A desktop pen plotter needs a flat bed on which loose magnets hold the sheet anywhere, with lasting marks for the A3 border (297 x 420 mm, rear edge 155 mm behind the bed's middle) and its scales. Measured from that middle, it rests on two cross members at y = ±270 with sliding M4 nuts in their slots, and on a bar at y = 0 with M3 threads at x = ±152.5; a circuit board needs M3 posts at x = -69 and -21.5, y = 238 and 270, while four 1.2 mm wires go down at each of x = ±139.5, y = 251, and ten come up around x = 0, y = 249, where a 6 mm wide strip also stands at y = 257.8. A hand may press with 100 N, moving parts pass 180 mm to either side, and 1,500 are needed a year.

Magnets call for steel, so I use DC01 sheet, 325 x 558 mm. At 2 mm thick, 100 N in the middle of a 270 mm span bends it 100 x 270³ / (48 x 210,000 x 217) = 0.9 mm if the full width works; 1.5 mm sheet would give over 2 mm.

The laser engraves the border and a tick every 10 mm, 0.2 wide and 0.3 deep, and cuts the outline. The marks are filled white after the black paint, so they lie below the surface and don't wear off under paper.

The M4 holes are 4.5 mm. With the nuts sliding in the cross members, the bed can be moved sideways to line up its field. Four drilled 4.2 mm holes take clinched standoffs, which stay flush underneath, where two of them lie over the rear cross member. The wire openings are 7 x 14 and 13 x 20 mm with 1 mm corners, sized for rubber grommets so that no wire touches a cut edge.

The model, in CadQuery:

```python
"""Base plate."""

import cadquery as cq

CELL = 20
RAIL_L = 560
CROSS_Y = (RAIL_L - CELL) / 2
M3_CLEAR = 3.4
M4_CLEAR = 4.5
BED_W, BED_L, BED_T, BED_X = 325, 558, 2, 4.5
FIELD_W, FIELD_L, FIELD_REAR = 297, 420, 155
TICK_PITCH, TICK_L, MARK_W, MARK_DEEP = 10, 4, 0.2, 0.3
BED_SCREWS = [(side * x, y) for x, y in ((157.5, -CROSS_Y), (112.5, CROSS_Y)) for side in (-1, 1)]
SUPPORT_SCREWS = [(side * 152.5, 0) for side in (-1, 1)]
LEAD_SLOT_X, LEAD_SLOT_Y, LEAD_SLOT = 139.5, 251, (7, 14)
BOARD_SLOT_Y, BOARD_SLOT = 249, (13, 20)
SLOT_R = 1
STANDOFF_D = 4.2  # self-clinching standoff M3
BOARD_AT = (-37.5, 250)
BOARD_HOLES = [(x, y) for x in (-27, 20.5) for y in (20, -12)]
SIDES = (-1, 1)


def scale_lines():
    """The field's border, and the ticks of the two scales that start at its rear right corner."""
    x, y = FIELD_W / 2, FIELD_REAR
    across = [(x - k, y - TICK_L / 2) for k in range(TICK_PITCH, FIELD_W, TICK_PITCH)]
    along = [(x - TICK_L / 2, y - k) for k in range(TICK_PITCH, FIELD_L, TICK_PITCH)]
    return (
        cq.Workplane("XY", origin=(0, 0, BED_T))
        .pushPoints([(0, y - FIELD_L / 2)])
        .rect(FIELD_W + MARK_W, FIELD_L + MARK_W)
        .rect(FIELD_W - MARK_W, FIELD_L - MARK_W)
        .extrude(-MARK_DEEP)
        .pushPoints(across)
        .rect(MARK_W, TICK_L + MARK_W)
        .extrude(-MARK_DEEP)
        .pushPoints(along)
        .rect(TICK_L + MARK_W, MARK_W)
        .extrude(-MARK_DEEP)
    )


BOARD_SCREWS = [(BOARD_AT[0] + x - BED_X, BOARD_AT[1] + y) for x, y in BOARD_HOLES]

slots = (
    cq.Workplane("XY")
    .pushPoints([(side * LEAD_SLOT_X, LEAD_SLOT_Y) for side in SIDES])
    .rect(*LEAD_SLOT)
    .extrude(BED_T)
    .pushPoints([(0, BOARD_SLOT_Y)])
    .rect(*BOARD_SLOT)
    .extrude(BED_T)
    .edges("|Z")
    .fillet(SLOT_R)
)

plate = (
    cq.Workplane("XY")
    .rect(BED_W, BED_L)
    .extrude(BED_T)
    .edges("|Z")
    .fillet(1)
    .faces(">Z")
    .workplane(origin=(0, 0, 0))
    .pushPoints(BED_SCREWS)
    .hole(M4_CLEAR)
    .pushPoints(SUPPORT_SCREWS)
    .hole(M3_CLEAR)
    .pushPoints(BOARD_SCREWS)
    .hole(STANDOFF_D)
    .cut(slots)
    .cut(scale_lines())
)

result = plate
```
